- Needed: the closing part on top of a robot's tool body. It also carries the screws by which the tool end hangs on the last wrist joint.
- Datum: the tool body's flat rim, 75 mm outside, 54 mm bore. A 50 mm circuit board goes in through that bore first, and its wires leave upward.
- A radial M8 socket thread runs through the body's wall, its axis 7 mm below the datum, at 90°.
- The wrist flange lies above, at most 10 mm from the datum. It has a 52 mm recess, 1.6 mm deep, and keyholes for ten M3 screws on a 63 mm circle, 360/11 degrees apart. The screws reach 6.5 mm below its face.
- The free eleventh place, at 0°, takes a radial M2.5 screw with a 7 mm head, 2.7 mm below that face.
- Peak torque 36 N m.
- 1,500 a year, indoors, visible.

The board is wider than the wires' opening needs to be, so the body stays open and this ring closes it. It is turned from 6061-T6, drilled and tapped from above and from the side, and anodised black.

The ring is 8 mm thick, which gives the M3 screws their 6.5 mm of thread. A 1.5 mm spigot on each side centres it, one in the body's 54 mm bore and one in the flange's 52 mm recess. The bore is 47 mm.

Eleven countersunk M2.5 screws hold it down, on the same 63 mm circle, between the M3 threads. At about 1.2 kN each they grip 11 x 1.2 kN x 0.12 x 31.5 mm = 50 N m, against 36.

One of them would fall 8° from the socket, and its hole in the body would cut into the M8 thread. It stands 13° away instead. The uneven pattern also lets the ring go on only one way.

The part in FreeCAD (millimetres):

```python
"""Tool ring. z = 0 lies 33 mm below the tool body's rim, and z runs up toward the wrist flange."""

import math
import FreeCAD as App
import Part
from FreeCAD import Vector

TOOL_REACH = 94
PLAY = 0.02  # off the radius of a spigot
PITCH = {2: 0.4, 2.5: 0.45, 3: 0.5, 4: 0.7, 6: 1, 8: 0.5}  # M8 x 0.5 is the tool socket's
CLEAR = {2: 2.4, 2.5: 2.9, 3: 3.4, 4: 4.5, 6: 6.6, 8: 9}

neck = 37.5  # output end and branch
out = 53  # to the output face
screw = 3  # coupling screws
spline_pitch = 22

BRANCH_RING = 2.5
COUPLING_SCREWS = 10
SCREW_STEP = 360 / (COUPLING_SCREWS + 1)  # the position screw takes the eleventh place
SPIGOT = 1.5
KEY_DEPTH = 2.7
KEY_SEAT = 1.6
COVER = 1.5
TOOL_LENGTH = TOOL_REACH - out
TOOL_RING = 8
TOOL_ROOM = 27
SOCKET_BERTH = 13  # degrees between the tool socket and the nearest ring screw

flange = neck - COVER
keyholes = flange - screw - 1.5
pilot = spline_pitch + 4

DOWN = Vector(0, 0, -1)
INWARD = Vector(-1, 0, 0)


def polar(r, angle, z):
    return Vector(r * math.cos(math.radians(angle)), r * math.sin(math.radians(angle)), z)


def screw_angles():
    return [(k + 1) * SCREW_STEP for k in range(COUPLING_SCREWS)]


def key_face(r):
    """Where the position screw enters, at the radius r."""
    return Vector(r, 0, TOOL_LENGTH - KEY_DEPTH)


def coupling_holes():
    """The screw side of a coupling: ten standing screws and the radial position screw."""
    holes = [Part.makeCylinder(screw / 2, TOOL_RING, polar(keyholes, a, TOOL_LENGTH), DOWN) for a in screw_angles()]
    # position screw seat
    holes.append(Part.makeCylinder(7.2 / 2, 1 + COVER + KEY_SEAT, key_face(neck + 1), INWARD))
    # position screw
    d, depth = 2.5, 5.8
    entry = key_face(flange - KEY_SEAT)
    holes.append(Part.makeCylinder(d / 2, depth, entry, INWARD))
    holes.append(Part.makeCylinder((d - PITCH[d]) / 2, depth + 2 * PITCH[d], entry, INWARD))
    return holes


def ring_spots():
    """Between the coupling screws; the one above the socket stands aside from its thread"""
    angles = [(k + 0.5) * SCREW_STEP for k in range(COUPLING_SCREWS + 1)]
    return [polar(keyholes, a if abs(a - 90) > SOCKET_BERTH else 90 - SOCKET_BERTH, TOOL_LENGTH) for a in angles]


def tool_ring_section():
    z, top = TOOL_LENGTH - TOOL_RING, TOOL_LENGTH
    bore = pilot - BRANCH_RING
    room = TOOL_ROOM - PLAY
    spigot = pilot - PLAY
    c = 0.3  # chamfers
    corners = [(bore, z - 1.5), (room - c, z - 1.5), (room, z - 1.5 + c), (room, z),
               (neck - c, z), (neck, z + c), (neck, top), (spigot, top),
               (spigot, top + SPIGOT - c), (spigot - c, top + SPIGOT), (bore, top + SPIGOT)]
    points = [Vector(r, 0, h) for r, h in corners]
    return Part.Face(Part.makePolygon(points + points[:1]))


def tool_ring_holes():
    # ring screws
    holes = [Part.makeCylinder(CLEAR[2.5] / 2, TOOL_RING, spot, DOWN) for spot in ring_spots()]
    # their heads
    d, depth = 6, 1.6
    holes += [Part.makeCone(d / 2, d / 2 - depth, depth, spot, DOWN) for spot in ring_spots()]
    return holes + coupling_holes()


outline = tool_ring_section()
piece = outline.revolve(Vector(0, 0, 0), Vector(0, 0, 1), 360)
for hole in tool_ring_holes():
    piece = piece.cut(hole)

result = piece
Part.show(result)
```
